- Keeps fingers out of the mouth that opens in a powered knee's housing as the knee bends from 0 to 130 degrees. It moves with the shank.
- Datum: the knee axis, shank upright; sizes are ahead and up.
- Shank: a 24 mm thick crank with a hub of 19 mm radius and an arm to an 8 mm pin at (35.4, 42.1), rounded by 10 mm. The pin is pressed in from outside, after the shield is on. The shank's front face is at 15 ahead.
- M3 threads in the crank's inner face at (24, 14) and (21, -44), the second in a lug that stands out to 26 ahead.
- A 4 mm gauge pin enters the crank from outside at (23, 0), in a lobe rounded by 7 mm.
- An 8 mm link leaves the pin 10 degrees forward of upright and swings over to the rear, to 20 degrees below level.
- Fixed hood: 80.7 mm inside radius, 29.6 mm inside width. Its lower lip lies 35 degrees below level ahead, and its cheeks cover the gauge's place. Fixed bosses, 38 mm across, on both sides of the hub.
- 100 a year.

A gap that changes with the angle would itself be a trap. I make the shield round about the knee axis, with an 80 mm radius and 28.2 mm thick. It then runs in the hood with 0.7 mm all round. Only in the last 4 degrees before the knee is straight does a slight swell of the rim narrow this, to 0.5 mm at the hood's lower lip. A 39.4 mm hole gives the same gap to the bosses.

It is a hollow box with 2 mm walls that slips over the crank from the front, 24.2 mm wide inside for the 24 mm crank. Its rear edge stops 0.2 mm ahead of the shank. Below the hood, the round rim runs on to the shank.

The link needs a way out, so a 9 mm slot runs from the leading edge to just ahead of the link's foremost place. An 8.4 mm hole in the outer wall lets the pin be pressed in, and a 4.3 mm one passes the gauge. A closed hood would stop the gauge at its outer cheek, so I ask the hood's designer for a 4.3 mm hole at (23, 0), through both cheeks, as the same hood serves either leg. Two countersunk M3 screws lie flush on the inner side.

Left open, the slot would be a trap. From 88 degrees of bend it comes out below the hood's lip, and at 130 degrees 59 mm of it would lie open. By ISO 13857 a finger can reach 80 mm through a 9 mm slot; the link's eye turns 17 mm behind it, and the lip would shear whatever is in the slot as the knee straightens. So a shutter runs inside the rim, on a 3 mm ledge along each wall. The link pushes it 42 degrees ahead as the knee straightens. As the knee bends it follows the link back, and from 60 degrees it rests against the leading edge and shuts the slot. What is left is a groove 2.4 mm deep, which may pinch skin but cannot hold a finger.

I ask for the shutter as a piece of its own: an arc of acetal 2 mm thick, 23.6 mm wide and 100 degrees long, with a 16 mm wide lug inside its lower end. It slides in from below before the shield goes on the shank. Two light extension springs draw the lug towards a post at (59, 34), and either alone can shut the slot. They are 38 mm long with the slot shut and 84 mm with the knee straight; a shorter shutter would lay them across the crank. The link first meets the shutter askew and would jam it at a friction of 0.35. Acetal has about 0.2.

Laser-sintered PA12 gives this deep hollow in one piece, without a tool.

The model, in build123d:

```python
"""Knee shield R. The origin is on the knee axis; ahead is -x, outward +y and up +z."""

import math
from build123d import *

CLEARANCE = {3: 3.4, 4: 4.5, 5: 5.5, 6: 6.6}
GUARD_WALL = 2
GUARD_GAP = 0.7
LINK_PIN = 8
LINK_SLOT = 8.4
KNEE_CRANK = 55
KNEE_CRANK_ANGLE = 130
KNEE_GAUGE = (-23, 0)  # a 4 mm pin through the housing's lid, hood, shield and crank holds the knee straight while its sensor is zeroed
SHIELD_R, SHIELD_HALF, KNEE_HUB = 80, 14.1, 19
SHIELD_CHIN, SHIELD_EDGE, SHIELD_SLOT = (-21, -17.5, 53), [(-14.4, 0), (15, 90)], 127  # the drive link's slot runs from the leading edge to this angle
SHIELD_SCREWS = [(-24, 14), (-21, -44)]
# A sprung shutter of 2 mm closes the slot from inside. Its ledges: outside radius, angles and width; and the post for its springs
SHUTTER_TRACK, SHUTTER_SPAN, SHUTTER_LEDGE, SHUTTER_POST = 75.6, (83, 215), 3, (-59, 34)
SHANK_HALF = 15
Y = Vector(0, 1, 0)


def outline(corners):
    """A face through corners (a, b) or (a, b, radius)."""
    points, stretches = [Vector(c[0], c[1]) for c in corners], []
    for k, corner in enumerate(corners):
        here = points[k]
        if len(corner) == 2:
            stretches.append([here])
            continue
        back, ahead = (points[k - 1] - here).normalized(), (points[(k + 1) % len(points)] - here).normalized()
        half = math.acos(back.dot(ahead)) / 2
        reach, rise = corner[2] / math.tan(half), corner[2] / math.sin(half) - corner[2]
        stretches.append([here + back * reach, here + (back + ahead).normalized() * rise, here + ahead * reach])
    return closed(stretches)


def belt(circles):
    """The face inside a belt laid anticlockwise round circles (a, b, radius); a negative radius is a hollow."""
    normals = []
    for (a, b, r), (c, d, s) in zip(circles, circles[1:] + circles[:1]):
        normals.append(math.atan2(d - b, c - a) - math.acos((r - s) / math.hypot(c - a, d - b)))
    stretches = []
    for k, (a, b, r) in enumerate(circles):
        sweep = (normals[k] - normals[k - 1]) % math.tau - (math.tau if r < 0 else 0)
        turns = [normals[k - 1] + sweep * f for f in ((0, 0.5, 1) if r else (0,))]
        stretches.append([Vector(a + r * math.cos(t), b + r * math.sin(t)) for t in turns])
    return closed(stretches)


def closed(stretches):
    edges = []
    for stretch, following in zip(stretches, stretches[1:] + stretches[:1]):
        if len(stretch) == 3:
            edges.append(Edge.make_three_point_arc(*stretch))
        if (following[0] - stretch[-1]).length > 1e-6:
            edges.append(Edge.make_line(stretch[-1], following[0]))
    face = Face(Wire(edges))
    return face if face.normal_at().Z > 0 else -face


def disc(a, b, d):
    return Face(Wire.make_circle(d / 2, Plane((a, b, 0))))


def polar(r, angle):
    return r * math.cos(math.radians(angle)), r * math.sin(math.radians(angle))


def wedge(start, end):
    """All that lies between two angles, less than a half turn apart."""
    return outline([(0, 0), *(polar(300, a) for a in (start, (start + end) / 2, end))])


def blend(sketch, r, corners):
    """Rounds the corners of a sketch that lie nearest to the points given."""
    face = sketch.face()
    return face.fillet_2d(r, [face.vertices().sort_by_distance((*c, 0))[0] for c in corners])


def laid(sketch, axis, level):
    plane = Plane.YZ if axis.X else Plane.XZ if axis.Y else Plane.XY
    return Pos(spot((0, 0), axis, level)) * (plane * sketch)


def spot(point, axis, level):
    a, b = point
    return Vector(level, a, b) if axis.X else Vector(a, level, b) if axis.Y else Vector(a, b, level)


def pad(sketch, axis, start, end, mode=Mode.ADD):
    return extrude(laid(sketch, axis, start), amount=end - start, dir=axis, mode=mode)


def pocket(sketch, axis, start, end):
    pad(sketch, axis, start, end, Mode.SUBTRACT)


def bores(mouths, way, steps):
    """Round holes from each mouth along way; steps are (diameter, depth)."""
    tool = Solid.revolve(Plane.XZ * outline([(0, steps[0][1]), *((d / 2, z) for d, z in steps), (0, steps[-1][1])]), 360, Axis.Z)
    add([Plane(mouth, z_dir=way) * tool for mouth in mouths], mode=Mode.SUBTRACT)


def drilled(points, way, level, d, depth):
    bores([spot(p, way, level) for p in points], way, [(d, 0), (d, depth)])


def countersunk(points, way, level, m, depth):
    head = 2.24 * m  # ISO 10642
    bores([spot(p, way, level) for p in points], way, [(head, 0), (CLEARANCE[m], (head - CLEARANCE[m]) / 2), (CLEARANCE[m], depth)])


def knee_crank_pin():
    return polar(KNEE_CRANK, KNEE_CRANK_ANGLE)


def shield_sketch(inset):
    (x0, z0), (x1, z1), (a, b, r), back = *SHIELD_EDGE, SHIELD_CHIN, -SHANK_HALF - 0.2 + inset
    rim = belt([(0, 0, SHIELD_R - inset), (a, b, r - inset)]) & outline([(back, -90), (back, -10), (x0 - inset, z0), (x1 - inset, z1), (-90, z1), (-90, -90)])
    return blend(rim, 4 - inset, [(x1, z1)])


with BuildPart() as shield:
    inside, slot = SHIELD_HALF - GUARD_WALL, LINK_SLOT / 2 + 0.3
    pad(shield_sketch(0), Y, -SHIELD_HALF, SHIELD_HALF)
    pocket(shield_sketch(GUARD_WALL), Y, -inside, inside)
    pocket(disc(0, 0, 2 * (KNEE_HUB + GUARD_GAP)), Y, -SHIELD_HALF, SHIELD_HALF)
    pocket(belt([(0, 0, KNEE_HUB + 0.3), (*knee_crank_pin(), 10.3)]), Y, -inside, inside)
    pocket(wedge(60, SHIELD_SLOT), Y, -slot, slot)
    ledge = (disc(0, 0, 2 * SHUTTER_TRACK) - disc(0, 0, 2 * (SHUTTER_TRACK - GUARD_WALL))) & wedge(*SHUTTER_SPAN)
    for start, end in ((-inside - 1, SHUTTER_LEDGE - inside), (inside - SHUTTER_LEDGE, inside + 1)):  # rooted 1 mm deep in the walls
        pad(ledge, Y, start, end)
    pad(disc(*SHUTTER_POST, 4), Y, -inside - 1, inside + 1)
    drilled([knee_crank_pin()], -Y, SHIELD_HALF, LINK_PIN + 0.4, GUARD_WALL)
    drilled([KNEE_GAUGE], -Y, SHIELD_HALF, 4.3, GUARD_WALL)
    countersunk(SHIELD_SCREWS, Y, -SHIELD_HALF, 3, GUARD_WALL)

result = shield.part
```
